Each pole of a 48 V battery pack has two M10 studs, 35 mm apart. We need the outer insulator that carries such a pair, 400 a year.

Heights count from the front of the panel, which is 2 mm thick with an 18 mm hole at each stud. A coloured gasket, 1.5 mm thick and reaching 21 mm from each stud axis, lies under the part; a rim of it must show. Behind the panel follow an earthed 2 mm steel brace with 18.5 mm holes and a backer with 18 mm recesses, 2.4 mm deep.

Each stud has a hexagon collar, 16 mm across flats and 17.8 over corners, from 6 to 17 mm high. Cable lugs must bear on it. A live neck of 13.8 mm meets its underside from behind.

Springs clamp the part with 0.7 kN a stud. Outer nuts are tightened with 10 N m, and cables push or pull a pole with 150 N. Live metal needs 3 mm creepage to the brace. The joints carry 150 A, so the part must not feed a flame. Dry room, 5 to 35 °C.

The part has to insulate two studs, stop them turning and stay out of the current joint. It is milled from flame-retardant nylon, because 400 a year would not pay for a mould.

Hexagon pockets of 16.1 mm across flats hold the collars. Their corners have a radius of 2.1 mm, which a 4 mm cutter can mill and the collars' trimmed corners just fit. The pockets end at 16 mm, so the collars stand 1 mm proud and the lugs press on brass. The 14 mm bores let the necks reach the collars, so the contact pressure does not pass through nylon, which creeps.

Two 17.7 mm spigots locate in the panel and reach 6 mm behind its front, 2 mm into the backer. From neck to brace the surface path is 1.85 mm across the spigot's end and 2 mm back along it, 3.85 mm in all.

The flange reaches 20.2 mm from each stud and leaves 0.8 mm of gasket showing. Above it the body steps in twice, ending in two separate round towers.

CAD program (OpenSCAD, mm):

```openscad
// Terminal insulator. Twin bushing; its hexagon pockets keep the studs from turning.

$fn = 128;
eps = 0.01;

SIDES = [-1, 1];
TERMINAL_PITCH = 35;
GASKET_T = 1.5;
INSULATOR_STEPS = [[20.2, 6], [16.5, 12], [14.5, 16]];  // radius, top
WAIST_R = 2.5;
STEP_R = 1.5;
ROOT_R = 2;
SPIGOT_D = 17.7;
SPIGOT_L = 6;
INSULATOR_BORE = 14;
COLLAR_AF = 16;
COLLAR_Z = 6;
COLLAR_TOP = 17;
POCKET_AF = COLLAR_AF + 0.1;
POCKET_R = 2.1;

half = TERMINAL_PITCH / 2;
arc_steps = $fn / 4;

module on_studs() {
    for (s = SIDES) translate([s * half, 0, 0]) children();
}

// Side of a step from bottom to top, as [distance outside its outline, z]
function step_side(top, root_z) = concat(
    is_undef(root_z)
        ? [[0, GASKET_T]]
        : concat(
            [[ROOT_R, GASKET_T]],
            [for (i = [0 : arc_steps]) let (a = 90 * i / arc_steps)
                [ROOT_R * (1 - sin(a)), root_z + ROOT_R * (1 - cos(a))]]
        ),
    [for (i = [0 : arc_steps]) let (a = 90 * i / arc_steps)
        [STEP_R * (cos(a) - 1), top + STEP_R * (sin(a) - 1)]]
);

// Two round steps on the studs of one pole, with a round waist where they meet.
// root_z is the height of the face that the step's root fillet runs into.
module twin_step(radius, top, root_z = undef) {
    side = step_side(top, root_z);

    on_studs()
        rotate_extrude()
            polygon(concat(
                [[0, GASKET_T]],
                [for (p = side) [radius + p[0], p[1]]],
                [[0, top]]
            ));

    if (radius + WAIST_R >= half) {
        waist = sqrt(pow(radius + WAIST_R, 2) - pow(half, 2));
        difference() {
            translate([0, 0, GASKET_T])
                linear_extrude(top - GASKET_T)
                    polygon([[half, 0], [0, waist], [-half, 0], [0, -waist]]);
            for (s = SIDES)
                translate([0, s * waist, 0])
                    rotate_extrude()
                        polygon(concat(
                            [[0, GASKET_T - eps], [WAIST_R - side[0][0], GASKET_T - eps]],
                            [for (p = side) [WAIST_R - p[0], p[1]]],
                            [[WAIST_R + STEP_R, top + eps], [0, top + eps]]
                        ));
        }
    }
}

module pocket_outline() {
    offset(r = POCKET_R)
        circle(r = (POCKET_AF / 2 - POCKET_R) / cos(30), $fn = 6);
}

difference() {
    union() {
        for (i = [0 : len(INSULATOR_STEPS) - 1])
            twin_step(
                INSULATOR_STEPS[i][0],
                INSULATOR_STEPS[i][1],
                root_z = i == 1 ? INSULATOR_STEPS[0][1] : undef
            );

        // Spigots
        on_studs()
            translate([0, 0, -SPIGOT_L])
                cylinder(d = SPIGOT_D, h = SPIGOT_L + GASKET_T + eps);
    }

    // Hexagon pockets
    on_studs()
        translate([0, 0, COLLAR_Z])
            linear_extrude(COLLAR_TOP - COLLAR_Z)
                pocket_outline();

    // Stud bores
    on_studs()
        translate([0, 0, -SPIGOT_L - eps])
            cylinder(d = INSULATOR_BORE, h = SPIGOT_L + COLLAR_TOP);
}
```
